Between each track roller and the aluminium carriage above it there is a 5 mm gap, which this part fills and through which the roller's load passes. Four per axis make 1,600 a year.

From the roller's upper face: the hub is 19 mm across with a 12 mm bore, and on some rollers it sits 0.5 mm off centre. Round it lies a seal, sunk 0.5 mm, out to 28 mm; the turning outer ring follows. The carriage's seat is 5 mm up, in a recess 2 mm deep that is cut to suit this part, round a hole that is 11.5 mm at its mouth. A pin of 10.48 mm passes through the middle.

An M8 screw clamps the stack with 11.25 kN. In slow moves the roller also pulls down with 1 kN. It then bends the joint at the carriage with 44 N m, and the joint should open as little as possible.

The bending sets the diameter. A ring-shaped seat stays shut up to F x (D² + d²) / (8 D). The pull leaves 10.25 kN. With the 11.5 mm hole, a 20 mm seat then opens at 34 N m and a 26 mm one at 40, so the face towards the carriage is 26 mm. That face may just begin to lift at 44 N m, which is to be tested. It presses on the aluminium with 11,250 / 427 = 26 MPa on average.

A plain disc that wide would lie close over the seal and rub if the seal bulged. The roller's side therefore has a nose, 20 mm across and 1 high, that bears on the hub and holds the rest clear. The nose overhangs the seal a little, most where the hub sits off centre, but the seal is sunk 0.5 mm.

The 10.8 mm bore clears the pin, and a 26.2 mm recess centres the spacer. It is turned from free-cutting steel, with its faces ground and the nose's edges broken by 0.3 mm.

The model, in build123d:

```python
"""Roller spacer. Its nose bears on the roller's hub at z = 0, and its wide face on the carriage."""

from build123d import *

EDGE = 0.3
WASHER_D = 26
WASHER_T = 5
WASHER_BORE = 10.8
WASHER_NOSE = (20, 1)
UP = (Align.CENTER, Align.CENTER, Align.MIN)

nose_d, nose_h = WASHER_NOSE
with BuildPart() as spacer:
    Cylinder(nose_d / 2, nose_h, align=UP)
    with Locations((0, 0, nose_h)):
        Cylinder(WASHER_D / 2, WASHER_T - nose_h, align=UP)
    Hole(WASHER_BORE / 2)
    chamfer(spacer.edges().filter_by(GeomType.CIRCLE).group_by(Axis.Z)[0], EDGE)

result = spacer.part
```
